Two ball bearings carry the thrust of an actuator's screw, and this part holds their outer rings in the housing. Measure from the front ring's face, forward positive.

The ring is 32 mm outside and stands 1.5 proud of the floor of a round well, 52 wide. The floor has four M4 threads on a 40 circle, at 45° to the vertical. At the end of its return the ball nut's tail, 28 across, comes to 2 mm from the ring. At the same moment a rubber bumper, 36 outside and 28.4 inside, lands 3 mm from the ring and needs a flat face there.

A circuit board passes lengthwise above the screw; keep everything from 23 mm over the axis upward free.

The rod's pull puts up to 1,600 N on the part. Greasy, dry, indoors. We need 500 a year.

The screws must squeeze the ring and not the well's floor. The plate is therefore 4 mm thick with a recess only 1 deep for a ring that stands 1.5 proud, so it stays 0.5 off the floor. The recess is 32.2 wide, and 3 mm of plate lies over the ring, which puts the front face where the bumper lands.

A 29 mm bore lets the nut's tail through with 0.5 a side and still covers the ring's edge. The outside, 51.9, centres the plate in the well.

Each M4 screw takes 1,600 / 4 = 400 N. The heads are countersunk, because the bumper lands partly over them.

Free-cutting steel, turned from bar, suits a thin loaded plate. Rim, recess and bore come from one chucking, so the recess is true to the well. A flat at 23 mm clears the board.

The model, in OpenSCAD:

```openscad
// Bearing retainer, centred in the well. z = 0 is its back, 1 behind the front ring's face, and +Z points forward.
//
// The recess's floor, at z = 1, bears on the outer ring. The nut's tail enters the bore, and the board passes over the flat.

$fn = 192;
eps = 0.01;

LEAD_IN = 0.5;
CLEAR_M4 = 4.5;
SUNK_HEAD_D = 8.96;  // ISO 10642 M4
WELL_D = 52;  // the well's width, and its floor's place; each X here runs back from the housing's front face
WELL_X = 13.5;
WINDOW_H = 6;
WINDOW_Z = 26;
WINDOW_SILL = WINDOW_Z - WINDOW_H / 2;
BALL_NUT_D = 28;
BEARING_D = 32;
BEARING_X = 12;
RETAINER_D = WELL_D - 0.1;
RETAINER_T = 4;
RETAINER_BORE = BALL_NUT_D + 1;
RETAINER_PCD = 40;
RETAINER_RECESS_D = BEARING_D + 0.2;
RETAINER_GAP = 0.5;  // the plate stands off the well's floor, so that its screws clamp the outer rings
RETAINER_X = WELL_X - RETAINER_GAP - RETAINER_T;
RETAINER_RECESS = RETAINER_X + RETAINER_T - BEARING_X;

// A round piece, from [diameter, z] points.
module turned(points) {
    rotate_extrude()
        polygon([for (p = points) [p[0] / 2, p[1]]]);
}

// A countersunk through hole, with its head flush with the front.
module screw_hole() {
    turned([
        [0, -eps],
        [CLEAR_M4, -eps],
        [CLEAR_M4, RETAINER_T - (SUNK_HEAD_D - CLEAR_M4) / 2],
        [SUNK_HEAD_D + 2 * eps, RETAINER_T + eps],
        [0, RETAINER_T + eps]
    ]);
}

module retainer() {
    c = LEAD_IN;
    difference() {
        turned([
            [RETAINER_RECESS_D, 0],
            [RETAINER_D - 2 * c, 0],
            [RETAINER_D, c],
            [RETAINER_D, RETAINER_T - c],
            [RETAINER_D - 2 * c, RETAINER_T],
            [RETAINER_BORE, RETAINER_T],
            [RETAINER_BORE, RETAINER_RECESS],
            [RETAINER_RECESS_D, RETAINER_RECESS]
        ]);
        translate([-RETAINER_D / 2, WINDOW_SILL, -eps])
            cube([RETAINER_D, RETAINER_D, RETAINER_T + 2 * eps]);
        for (a = [45, 135, 225, 315])
            rotate([0, 0, a])
                translate([RETAINER_PCD / 2, 0, 0])
                    screw_hole();
    }
}

retainer();
```
